A small roller under the nose of a robot cleaner turns on this part, which spans two PA6 cheeks. Taking the first cheek's outer face as zero, the cheeks fill 0 to 2.8 mm and 18.9 to 21.7 mm, each with a 2.96 mm bore, and the roller's 15.2 mm hub runs between them on a bore that narrows to 3.1 mm at its middle. The part goes in from the first cheek's side through a 5.4 mm access hole, must neither turn in the cheeks nor work out, carries up to 35 N when the robot is set down on its nose, and meets mop water. Yearly need: 50,000.

The roller's bore is narrowest at mid-length, so the worst case is 35 N in the middle of a 16.1 mm span. The moment is 35 × 16.1 / 4 = 141 N mm. On a 3 mm shank that gives 53 MPa, far below the yield of headed low-carbon steel, about 300 MPa.

The shank is 22 mm long, so it fills both cheeks and ends just past the second. A 0.4 mm chamfer leads it through the bores.

A flat head, 4.8 mm across and 1 mm high, stops it at the first cheek and passes the 5.4 mm access. A knurl rolled just under the head bites into the first cheek and stops turning. The rest stays smooth as a journal.

Head and shank come from wire in one heading operation, with almost no waste. Zinc plating protects it from mop water.

CAD program (CadQuery, mm):

```python
"""Caster pin. The knurl is not drawn: it starts under the head, at z = 0, and must end within the first cheek's 2.8 mm."""

import cadquery as cq

CASTER_PIN = (3, 22, 4.8, 1)


def headed_pin(d, length, head, height):
    """A pin whose flat head lies below z = 0."""
    return (
        cq.Workplane("XY")
        .circle(d / 2)
        .extrude(length)
        .faces(">Z")
        .chamfer(0.4)
        .union(cq.Workplane("XY").circle(head / 2).extrude(-height))
    )


result = headed_pin(*CASTER_PIN)
```
